Steady tape speed in a cassette deck depends on this wheel; 100,000 are needed a year. Depths are from the deck's face (mm).
- Pressed on a 2.02 mm capstan. The bearing in front ends at 33.3; a fixed plate behind starts at 57.
- Driven at 450 rpm by a round 1.5 mm belt, running at depth 51.4, from a pulley of 10 mm pitch diameter at 2,400 rpm.
- It carries, from the front: a spring clip for a 4 mm groove, holding a spring at 35.1; a gear that turns freely, bore 6.15, from 38.6 to 39.9; a felt; and a pinion that must turn with the wheel, from 40.8 to 46, bore 6.05 with flats 4.85 apart.
- Neighbours: a 5.6 mm collar, depths 47.5 to 50.5, centred 31.1 from the axis; a switch 28.7 below the axis; gears in front up to 46.4.
- A pin with a 3.8 mm head must be fitted from behind, 15.35 from the axis.

The belt sets the wheel's size: 10 x 2,400/450 gives a pitch diameter of 53.3 mm. The rim outside it is 54.4 mm across, which leaves 1.1 mm to the collar and 1.5 mm to the switch. As I can't go wider, I put the metal where it counts, in a rim 5.5 mm thick and 8.8 mm deep round a 2.5 mm web. In zinc that makes about 70 g.

Zinc die casts cleanly, so hub, flats and web holes come out of one tool. Bore, hub and rim are then turned true, since runout there would be heard.

The 6 mm hub reaches forward to 33.6 and carries the clutch parts. Its two flats drive the pinion, a shoulder at 46 stops it, and a groove takes the clip. The capstan is gripped over 17.9 mm, which keeps the wheel square.

The pin goes in through a 5.5 mm hole in the web. I cast three, evenly spaced, to keep the wheel in balance.

The model, in CadQuery:

```python
"""Flywheel. Its hub carries the pinion and the wind's clutch. The play idler's pin goes in through one of its holes."""

from math import acos, atan2, cos, degrees, dist, radians, sin, tan
import cadquery as cq


def polar(centre, radius, angle):
    return (centre[0] + radius * cos(radians(angle)), centre[1] + radius * sin(radians(angle)))


def bearing(a, b):
    return degrees(atan2(b[1] - a[1], b[0] - a[0]))


def apex(a, b, from_a, from_b, side):
    """Third corner of a triangle, to the left (+1) or right (-1) of a-b."""
    span = dist(a, b)
    return polar(a, from_a, bearing(a, b) + side * degrees(acos((from_a**2 + span**2 - from_b**2) / (2 * from_a * span))))


HUB_Z = 81
TAKE_UP = (-21.25, HUB_Z)
CAPSTAN = (-24, HUB_Z - 31)
SHAFT_D = 2
WHEEL_X = 33.6
HUB_D = 6
HUB_FLATS = 4.8
MODULE = 0.8
SMALL_TEETH = 22
MESH_PLAY = 0.15
NEUTRAL = 2
PINION_TEETH, CLUTCH_TEETH = 16, 42
TO_PINION, TO_CLUTCH = (MODULE * (SMALL_TEETH + n) / 2 + MESH_PLAY for n in (PINION_TEETH, CLUTCH_TEETH))
PLAY_IDLER = apex(CAPSTAN, TAKE_UP, TO_PINION, TO_CLUTCH + NEUTRAL + 0.1, 1)
HUB_GROOVE = (34.4, 35.15)
HUB_SHOULDER = 46
FLYWHEEL_X, FLYWHEEL_D, RIM_IN, HUB_END = (47, 55.8), 54.4, 43.4, 51.5
BELT_D, GROOVE_R = 1.5, 0.8
MAIN_BELT = (51.4, 10, 53.3)


def belt_groove(pitch_d, z):
    centre = (pitch_d - BELT_D) / 2 + GROOVE_R
    return (
        cq.Workplane("XZ")
        .moveTo(centre + 1, z)
        .slot2D(2 + 2 * GROOVE_R, 2 * GROOVE_R)
        .revolve(360, (0, 0, 0), (0, 1, 0))
    )


def flywheel_casting():
    (front, rear), hub, rim, web, flat = FLYWHEEL_X, HUB_D / 2, FLYWHEEL_D / 2, FLYWHEEL_X[0] + 2.5, HUB_FLATS / 2
    bore = SHAFT_D / 2
    body = (
        cq.Workplane("XZ")
        .polyline([
            (bore, WHEEL_X), (hub, WHEEL_X), (hub, HUB_SHOULDER), (3.8, HUB_SHOULDER), (4, front), (rim, front), (rim, rear),
            (RIM_IN / 2 + 0.3, rear), (RIM_IN / 2, web), (3.1, web), (2.8, HUB_END), (bore, HUB_END),
        ])
        .close()
        .revolve(360, (0, 0, 0), (0, 1, 0))
    )
    # the web's corners, at the rim and at the hub
    body = body.edges("%CIRCLE").filter(lambda e: abs(e.Center().z - web) < 0.01 and e.radius() > 10).fillet(1)
    body = body.edges("%CIRCLE").filter(lambda e: abs(e.Center().z - web) < 0.01 and e.radius() < 10).fillet(0.6)

    for side in (-1, 1):
        points = [(side * r, x) for r, x in ((flat - 0.13, WHEEL_X), (flat, HUB_SHOULDER), (HUB_D, HUB_SHOULDER), (HUB_D, WHEEL_X))]
        body = body.cut(cq.Workplane("XZ").polyline(points).close().extrude(HUB_D, both=True))

    places = [polar((0, 0), TO_PINION, bearing(CAPSTAN, PLAY_IDLER) + a) for a in (0, 120, 240)]
    depth = web - front
    hole = cq.Solid.makeCone(5.5 / 2 - depth * tan(radians(2)), 5.5 / 2, depth, cq.Vector(0, 0, front))
    return body.cut(cq.Workplane("XY").pushPoints(places).eachpoint(lambda loc: hole.moved(loc)))


hub_groove = (
    cq.Workplane("XY", origin=(0, 0, HUB_GROOVE[0]))
    .circle(4)
    .circle(2)
    .extrude(HUB_GROOVE[1] - HUB_GROOVE[0])
)

result = flywheel_casting().cut(belt_groove(MAIN_BELT[2], MAIN_BELT[0])).cut(hub_groove)
```
